The sliding inner section of a boom machine's telescopic tower. Distances run from its tail end, heights from its centreline.

- It slides inside a tube with a clear opening of 284 x 384 mm (width x depth). Wear pads and shims between them need 17 mm on each side.
- Some of these pads are fixed in that tube's mouth, and this piece runs along them. Those at its sides are 50 mm wide, at ±130 mm, with 0.5 mm of play.
- Pads at the tail are centred at 75 mm. Each has two bolts 80 mm apart: M12 on the middle of top and floor, M8 on both sides at ±130 mm.
- Telescope cylinder's pin: cross bosses 70 mm in diameter, at 1,600 mm, 70 below.
- Levelling cylinder's pin: cross bosses 100 mm in diameter, at 1,721 mm, 45 below.
- A welded nose continues downward from 2,551 mm. The joint leans 16°, with the floor longer.
- Bending at that joint: 63 kN m.
- Both cylinders lie inside. The levelling cylinder comes in through the open front end.
- The draw wire that measures the extension ends at the tail, on one side wall, 10 mm above the centreline.
- 40 pieces yearly, outdoors.

The opening less 17 mm a side leaves 250 x 350 mm outside. A rectangular hollow section fits that, resists bending and twist, and houses both cylinders. With an 8 mm wall its section modulus is about 925 cm³, so 63 kN m gives 68 MPa. The margin is for the pads and pins, where the load enters locally.

I saw it from S355 section. A box welded from four plates would have long seams that pull it out of straight, and this piece has to slide.

The front end is sawn at 16 degrees, so the nose meets it on a plain cut. The bosses pass through both side walls in holes 0.2 mm larger than themselves and are welded there. The two holes keep 38 mm of wall between them. Pad bolts get plain clearance holes, 13.5 and 9 mm, because the threads are in the pads' inserts.

The bosses end flush with the outside and can only be welded from there, and the 70 mm ones reach the track of the mouth's side pads, where a raised bead would catch. So the holes have a 5 mm bevel at 45° on their outer edge in both walls, which leaves 28 mm between them there, and the welds are ground flush.

The draw wire needs something to hold on to at the tail. It gets an M4 thread, 10 mm deep, in the end face of that side wall, with 2 mm of steel left on each side of it.

The part in FreeCAD (millimetres):

```python
"""Tower fly.

x runs from the tower's foot pin with the fly fully out, so the tail end lies at x = 1769.3; z = 0 is the centreline.
The pins' heights in the constants run from the foot pin, which lies 120 above the centreline.
"""

import math
import FreeCAD as App
import Part
from FreeCAD import Vector

TOWER_FLY = (250, 350, 8)
TOWER_MID = -120
FLY_TAIL = 150
FLY_KNEE = 4320
KNEE_BEVEL = 16
LEVEL_PIN = (3490, -165)
TOWER_ROD_PIN = (-200, -190)
TOWER_CAP_PIN = 1750
TOWER_STROKE = 1619.3
BOSS_BEVEL = 5  # round the bosses' holes, for welds that are ground flush: the mouth's side pads run over them
PAD_BOLTS = 80
PAD_THREADS = (12, 8)
SCREWS = {  # size: pitch, socket head, key, across flats, hexagon head, nut, clearance hole
    3: (0.5, 5.5, 2.5, 5.5, 2, 2.4, 3.4), 5: (0.8, 8.5, 4, 8, 3.5, 4.7, 5.5), 6: (1, 10, 5, 10, 4, 5.2, 6.6), 8: (1.25, 13, 6, 13, 5.3, 6.8, 9),
    10: (1.5, 16, 8, 16, 6.4, 8.4, 11), 12: (1.75, 18, 10, 18, 7.5, 10.8, 13.5), 16: (2, 24, 14, 24, 10, 14.8, 17.5), 20: (2.5, 30, 17, 30, 12.5, 18, 22),
    30: (3.5, 45, 22, 46, 18.7, 25.6, 33)}
X, Y, Z = Vector(1, 0, 0), Vector(0, 1, 0), Vector(0, 0, 1)


def rounded_bar(wide, deep, r, start, end):
    """A solid bar along x, with its four long edges rounded."""
    bar = Part.makeBox(end - start, wide, deep, Vector(start, -wide / 2, -deep / 2))
    return bar.makeFillet(r, [e for e in bar.Edges if e.BoundBox.XLength > (end - start) / 2])


def box_tube(size, start, end, start_bevel=0, end_bevel=0):
    """A length of hollow section (width, depth, wall) along x; a bevel leans an end about y."""
    wide, deep, wall = size
    lean = [math.tan(math.radians(b)) * deep for b in (start_bevel, end_bevel)]
    outer = rounded_bar(wide, deep, 2 * wall, start - deep, end + deep)
    inner = rounded_bar(wide - 2 * wall, deep - 2 * wall, wall, start - deep - 1, end + deep + 1)
    corners = [(start - lean[0], -deep), (end - lean[1], -deep), (end + lean[1], deep), (start + lean[0], deep)]
    side = Part.Face(Part.makePolygon([Vector(x, -wide, z) for x, z in corners + corners[:1]]))
    return outer.cut(inner).common(side.extrude(Y * (2 * wide)))


def rod(d, a, b):
    return Part.makeCylinder(d / 2, (b - a).Length, a, b - a)


def tapped(spot, way, size, depth, pitch):
    """A blind thread, with three pitches of core hole under it."""
    core, end = size - pitch, spot + way * (depth + 3 * pitch)
    return [rod(size, spot - way * (size / 8), spot + way * depth), rod(core, spot, end), Part.makeCone(core / 2, 0, 0.3 * core, end, way)]


def clear(size):
    return SCREWS[size][6]


def pad_holes(size, x, spread):
    """The bolt holes of the wear pads round a section at x: two broad pads, then four narrow ones."""
    wide, deep = size[0] / 2 + 1, size[1] / 2 + 1
    holes = []
    for u in (-PAD_BOLTS / 2, PAD_BOLTS / 2):
        holes.append(rod(clear(PAD_THREADS[0]), Vector(x + u, 0, -deep), Vector(x + u, 0, deep)))
        for z in (-spread, spread):
            holes.append(rod(clear(PAD_THREADS[1]), Vector(x + u, -wide, z), Vector(x + u, wide, z)))
    return holes


def through(size, spot, mid, d):
    """The hole for a boss of diameter d, through both walls."""
    y = size[0] / 2 + 5
    return rod(d + 0.2, Vector(spot[0], -y, spot[1] - mid), Vector(spot[0], y, spot[1] - mid))


def weld_groove(size, spot, mid, d):
    """Two cones, which bevel the outer edges of that hole at 45 degrees. They start 1 outside the walls."""
    r = d / 2 + 0.1 + BOSS_BEVEL + 1
    return [Part.makeCone(r, 0, r, Vector(spot[0], s * (size[0] / 2 + 1), spot[1] - mid), Y * -s) for s in (1, -1)]


TOWER_SPREAD = 130
TAIL_PAD = FLY_TAIL + TOWER_STROKE + 75
TOWER_CAP = (TOWER_CAP_PIN + TOWER_STROKE, TOWER_ROD_PIN[1])

tube = box_tube(TOWER_FLY, FLY_TAIL + TOWER_STROKE, FLY_KNEE, end_bevel=-KNEE_BEVEL)
blank = tube
for cone in weld_groove(TOWER_FLY, LEVEL_PIN, TOWER_MID, 100) + weld_groove(TOWER_FLY, TOWER_CAP, TOWER_MID, 70):
    blank = blank.cut(cone)
wire_end = tapped(Vector(FLY_TAIL + TOWER_STROKE, (TOWER_FLY[0] - TOWER_FLY[2]) / 2, 10), X, 4, 10, 0.7)  # the draw wire's, in the middle of the wall

result = blank
for hole in [through(TOWER_FLY, LEVEL_PIN, TOWER_MID, 100), through(TOWER_FLY, TOWER_CAP, TOWER_MID, 70), *pad_holes(TOWER_FLY, TAIL_PAD, TOWER_SPREAD), *wire_end]:
    result = result.cut(hole)
Part.show(result)
```
